A red signal shows at the end and front of a fuse link whether it has operated. It must resist fire and insulate.

Origin: spring axis, 0.2 mm above the end plate's outer face; x to the rear, z up.

- It is pressed on a knurled pin, 2.4 mm in diameter, 1.2 mm high, and rests on a cup with a 5.4 mm bore.
- The spring lifts it 6 mm, with 3.4 N falling to 1.6 N; then it must stop against the plate's inner face, z = −2.2, and stay captive.
- Plate slot: 2 × 8.6 mm at x = −7.5, offset 1.5 mm sideways. It can be shifted aside at assembly only.
- Body channel below: 2.2 × 8.6 mm, centred at x = −7.5.
- Front window: 5 mm, centred at z = −24.2; red before operation, empty after.
- A live blade starts at x = 5.
- At rest, stay below z = 2.2.
- 300,000 a year.

One moulding gives both signals: an arm over the plate for the end view, and a leg down the channel for the window. Flame-retardant PA6, unfilled, has the give that the press fit needs. It is moulded on its side and parted through the middle, with a slide for the socket.

The 6 mm boss rests on the cup's mouth; its 2.3 mm socket grips the pin by 0.1 mm. The arm is 5 mm wide and peaks at z = 2.

The leg ends at z = −27.2, 0.5 mm below the window, and after the stroke 0.5 mm above it. Its lower 19 mm is a paddle 8 × 1.5 mm, which the channel keeps within about atan(0.7 / 19) = 2° of upright.

The paddle's shoulder lies 6 mm under the plate. Shifted aside it passes the slot; centred, it catches by 1.2 mm on one side.

The model, in build123d:

```python
"""Flag. A boss on the knurled pin, an arched arm, and a leg that shows in the window until the link has blown."""

from build123d import *

LENGTH = 78.5
LUG_GAP = 44  # between the lugs; the standard allows 43.5 to 46.5
CHANNEL_X = -20
PLATE_T = 2
PORT_X = -12.5
FIT = 0.1
STROKE = 6
CUP_T = 0.2
STEM_D = 2.4
STEM_H = 1.2
FLAG_W, FLAG_H, FLAG_R, ARM_T, LEG_T = 5, 2, 0.3, 1.3, 1.5
BOSS_D, BOSS_TOP, BOSS_H = 6, 4.9, 1.6
CROWN_X, KNEE_H, VENT_X, VENT_L, VENT_W = -3, 0.5, -0.8, 3, 1
PADDLE_W, PADDLE_LEAD = 8, 1
MID = LENGTH / 2
PLATE_IN = MID + LUG_GAP / 2
PLATE_OUT = PLATE_IN + PLATE_T
CUP_TOP = PLATE_OUT + CUP_T
STANDING = (Align.CENTER, Align.CENTER, Align.MIN)

front, back = CHANNEL_X - PORT_X - LEG_T / 2, CHANNEL_X - PORT_X + LEG_T / 2
tip, ledge = MID - STROKE / 2 - CUP_TOP, PLATE_IN - STROKE - CUP_TOP
with BuildPart() as flag:
    with BuildSketch(Plane.XZ) as arm:
        with BuildLine():
            TangentArc((CROWN_X, FLAG_H), (front, KNEE_H), tangent=(-1, 0))
            Polyline((front, KNEE_H), (front, tip), (back, tip), (back, KNEE_H - ARM_T / 2))
            TangentArc((CROWN_X, FLAG_H - ARM_T), (back, KNEE_H - ARM_T / 2), tangent=(-1, 0))
            Polyline((CROWN_X, FLAG_H - ARM_T), (0, FLAG_H - ARM_T), (0, FLAG_H), (CROWN_X, FLAG_H))
        make_face()
        fillet(arm.vertices().sort_by_distance((front, KNEE_H, 0))[0], ARM_T)
    extrude(amount=FLAG_W / 2, both=True)
    with BuildSketch(Plane.XY.offset(FLAG_H)):
        Circle(FLAG_W / 2)
    extrude(amount=-ARM_T)
    fillet(flag.edges().filter_by(Plane.XZ).group_by(Axis.Z)[-1], FLAG_R)
    Cone(BOSS_D / 2, BOSS_TOP / 2, BOSS_H, align=STANDING)
    with BuildSketch(Plane.YZ.offset(front)) as paddle:  # the channel guides it, and keeps its shoulder under the top plate
        with Locations((0, (tip + ledge) / 2)):
            Rectangle(PADDLE_W, ledge - tip)
        chamfer(paddle.vertices().group_by(Axis.Y)[0], PADDLE_LEAD)
    extrude(amount=LEG_T)
    Cylinder((STEM_D - FIT) / 2, STEM_H, align=STANDING, mode=Mode.SUBTRACT)
    with BuildSketch(), Locations((VENT_X, 0)):
        SlotOverall(VENT_L, VENT_W)
    extrude(amount=FLAG_H, mode=Mode.SUBTRACT)

result = flag.part
```
